A robot's tank slides in from behind and must click home, then release when a thumb pushes this part down. Datum: floor under the robot's centre, rear is -y, mm.
- Tank: polycarbonate, rear radius 169.2, wall 2. Window 37.1 wide, z 33.5 to 63.6; pocket behind it 42 wide, to y -154.
- Tank lid: z 63.6 to 65.6, with a slot 25.4 wide, y -166.8 to -162.1.
- Robot's shell: lower edge z 66, inner face about y -167. It must hold the tank here.
- Spring: upright at y -162.5, 4.8 inside, top at z 37; 4.5 N up, 7 N when pressed.
- Travel: 3.5 down.
- Load: 33 N rearward if the robot hangs from its tank.
- Wet hands, no grease.
- 50,000 a year.

Acetal slides on polycarbonate without grease and isn't bothered by water, so the latch is one acetal moulding.

The hook is 24 wide and passes through the lid's slot to z 68.2, which puts 2.2 behind the shell's edge. Pressed down 3.5, it clears that edge by 1.3. Its front is a ramp, so pushing the tank in lowers the latch by itself. Under 33 N the hook leans on the front of the lid's slot, with a lever of about 1.5: 33 x 1.5 / (24 x 4.1² / 6) = 0.7 MPa.

The body is 36 wide and fills the window, except for the 3.5 of travel below it. Side flanges, 40.8 across, run behind the tank's wall and keep it from falling out. A thumb pocket 6.5 deep gives a hold for wet hands; with the hollow behind, it leaves a web of 2.

A small peg, 3.4 x 2.6, enters the spring and keeps it upright.

CAD program (build123d, mm):

```python
"""Latch."""

from build123d import *

DRAFT = 1.0
LEAST_DRAFT = 0.6
BODY_R = 170
BAY_Z = 66
TANK_Z = 63.6
LATCH_W = 36
LATCH_Z = 37
LATCH_Y = -154
LATCH_SPRING_Y = -162.5
HOOK_W = 24
ADD = Mode.ADD
CUT = Mode.SUBTRACT


def outline(*corners):
    """A polygon; a third number rounds that corner."""
    turn = sum(a[0] * b[1] - a[1] * b[0] for a, b in zip(corners, corners[1:] + corners[:1]))
    with BuildSketch() as s:
        Polygon(*[c[:2] for c in corners][::1 if turn > 0 else -1], align=None)
        for x, y, *r in corners:
            if r and r[0]:
                fillet(s.vertices().sort_by_distance((x, y, 0))[0], r[0])
    return s.sketch


def rect(x0, x1, y0, y1, r=0):
    return outline((x0, y0, r), (x1, y0, r), (x1, y1, r), (x0, y1, r))


def centred(w, h, r=0):
    return rect(-w / 2, w / 2, -h / 2, h / 2, r)


def drafted(sketch, z0, z1, mode=ADD, taper=DRAFT):
    """Extrudes a sketch from z0 to z1; it narrows toward z1."""
    way = (0, 0, 1 if z1 > z0 else -1)
    with BuildPart() as feature:
        extrude(Plane.XY.offset(z0) * sketch, abs(z1 - z0), dir=way)
        draft([f for f in feature.faces() if abs(f.normal_at().Z) < 0.5], Plane((0, 0, z0), z_dir=way), taper)
    add(feature.part, mode=mode)


def straight(sketch, z0, z1, mode=ADD, on=Plane.XY):
    """Extrudes a sketch from z0 to z1 along the normal of a plane."""
    with BuildPart() as feature:
        extrude(on.offset(z0) * sketch, z1 - z0, dir=on.z_dir)
    add(feature.part, mode=mode)


TANK_R = BODY_R - 0.8
HOOK_Y0 = -166.4
HOOK_Y1 = -162.3
LATCH_PARTING_Y = -163.4

mid_z, high, face_y, back_y = (LATCH_Z + TANK_Z) / 2, TANK_Z - LATCH_Z, -TANK_R + 0.8, LATCH_Y - 0.55
with BuildPart() as latch:
    with Locations(Location((0, LATCH_PARTING_Y, mid_z), (90, 0, 0))):
        drafted(centred(LATCH_W, high, 2), 0, LATCH_PARTING_Y - face_y, taper=LEAST_DRAFT)
        drafted(centred(LATCH_W, high, 2), 0, LATCH_PARTING_Y - back_y, taper=LEAST_DRAFT)
        straight(centred(LATCH_W + 4.8, high - 4), -1.2, 1.7)  # slides behind the tank's wall
        drafted(centred(LATCH_W - 4.4, high - 4.4, 1), LATCH_PARTING_Y - face_y, -1.5, CUT)  # finger pocket
        drafted(centred(LATCH_W - 4.4, high - 4.4, 1), LATCH_PARTING_Y - back_y, -3.5, CUT)
    straight(outline((HOOK_Y0, TANK_Z - 1), (HOOK_Y0, BAY_Z + 2.2), (HOOK_Y0 + 0.8, BAY_Z + 2.2), (HOOK_Y1, BAY_Z - 0.6), (HOOK_Y1, TANK_Z - 1)), -HOOK_W / 2, HOOK_W / 2, on=Plane.YZ)
    straight(rect(-1.7, 1.7, LATCH_PARTING_Y - 0.4, LATCH_SPRING_Y + 1.3), LATCH_Z - 5, LATCH_Z + 1)  # enters the spring

result = latch.part
```
